The gas cleaning trolley of an inert gas glovebox weighs about 205 kg and rolls on eight castors, and this part joins each castor to the runner above it, a mild steel tube 40 mm wide and 20 mm high with 2 mm walls and corners of radius 3 mm. The castor has an M12 stem 10 mm long, which stands on the runner's centreline 55 mm from its end, a swivel head 58 mm across that must seat square, and a wheel that trails by 26 mm. On an uneven floor three castors may carry everything, 205 x 9.81 / 3 = 670 N each, in a dry laboratory, and 480 parts are needed a year.

The castor needs a thread, and the runner's 2 mm wall would give it barely one turn at a pitch of 1.75. A plate 10 mm thick gives nearly six turns and takes the whole stem, which ends level with its upper face. It is laser-cut from S235, which welds readily to the runner, then drilled, tapped M12 and powder coated.

The plate is 40 mm wide like the runner, so the tube's rounded corners leave a groove for the weld along both long sides. Its 60 mm length covers the 58 mm head along the runner. Across the runner the head overhangs by 9 mm a side. With the wheel swung out there, the load acts 6 mm beyond the plate's edge, and the stem holds the head with 670 N x 6 / 20 = 200 N, which is little for M12. The thread is in the middle, and the corners are rounded to 3 mm.

The part in FreeCAD (millimetres):

```python
"""Foot plate."""

import FreeCAD as App
import Part
from FreeCAD import Vector

TUBE = 40
FOOT_PLATE_T = 10


def holes(shape, d, points, depth, z=0):
    """Holes along z, from z up."""
    return shape.cut([Part.makeCylinder(d / 2, depth, Vector(x, y, z)) for x, y in points])


def slab(length, width, radius, height):
    box = Part.makeBox(length, width, height, Vector(-length / 2, -width / 2, 0))
    corners = [e for e in box.Edges if e.BoundBox.ZLength > height / 2]
    return box.makeFillet(radius, corners)


plate = slab(TUBE, 60, 3, FOOT_PLATE_T)
plate = holes(plate, 12, [(0, 0)], FOOT_PLATE_T)

result = plate
Part.show(result)
```
